A small pull handle hinges on this part at the front of a network module. It passes through 2.1 mm holes in two fixed lugs and in the handle's two hubs, whose outer faces are 11.7 mm apart. Outside each hub is a round recess 4.3 mm across, open at the bottom so that a clip can be pushed on from below, and nothing may stand out of the handle's sides, which are 13.65 apart.

The handle swings 85 degrees and pulls with up to 30 N, shared by both ends, with a 0.1 mm gap between hub and lug. It is fitted from one side at final assembly and must not work loose. Indoor air, 0 to 70 °C. Quantity: 100,000 a year.

Each end carries 15 N in shear, which on a 2.0 mm pin is 15 / 3.14 = 5 MPa, so strength decides nothing. The diameter follows the holes, with 0.1 play for easy turning. Stainless 304 needs no plating that could wear off in the hinge.

The pin goes in from one side, so it has a head at one end and a groove for a standard size 1.5 E-clip at the other. The head is 3.0 across and 0.7 thick. It takes only about 0.8 diameters of wire, easy to cold head. The groove is 1.5 in diameter and 0.48 wide for the 0.4 clip; at a quarter millimetre deep in so thin a pin it is turned, not rolled.

From head to groove is 11.8, 0.1 more than the hubs, so nothing binds. Overall length is 13.28, less than the handle's 13.65, but the pin can slide, so each end has to fit its own recess, (13.65 - 11.7) / 2 = 0.975 deep. With the head against its hub, the tip reaches 12.58 - 11.7 = 0.88 past the other hub; slid the other way, the head reaches 0.1 + 0.08 + 0.7 = 0.88. Both stay 0.095 inside. That is why the tip beyond the groove is only 0.3 long and the head only 0.7 thick: a tip of 0.42 would stand out by 0.025, and a head of 0.8 by 0.005. The handle pulls across the pin, so the short tip has little to hold; even 15 N along the pin would shear its 3.14 × 1.5 × 0.3 = 1.4 mm² at only 11 MPa. The tip has a small chamfer to find the holes.

CAD program (CadQuery, mm):

```python
"""Pivot pin. Along z, the head's underside on z = 0."""

import cadquery as cq

GAP = 0.1
PIN_D = 2
CLIP_Y = 5.85
GROOVE_D = 1.5
GROOVE_W = 0.48
PIN_TIP = 0.3  # tip and head stay inside the handle's sides, however the pin slides
HEAD_D, HEAD_H, PIN_GRIP = 3, 0.7, 2 * CLIP_Y + GAP
PIN_L = PIN_GRIP + GROOVE_W + PIN_TIP

r, groove = PIN_D / 2, (PIN_TIP - PIN_L, -PIN_GRIP)
pin = (
    cq.Workplane("XZ")
    .polyline([
        (0, -PIN_L), (r - 0.1, -PIN_L), (r, 0.15 - PIN_L), (r, groove[0]), (GROOVE_D / 2, groove[0]),
        (GROOVE_D / 2, groove[1]), (r, groove[1]), (r, 0), (HEAD_D / 2, 0), (HEAD_D / 2, HEAD_H), (0, HEAD_H),
    ])
    .close()
    .revolve(360, (0, 0), (0, 1))
    .faces(">Z").edges().fillet(0.25)
)

result = pin
```
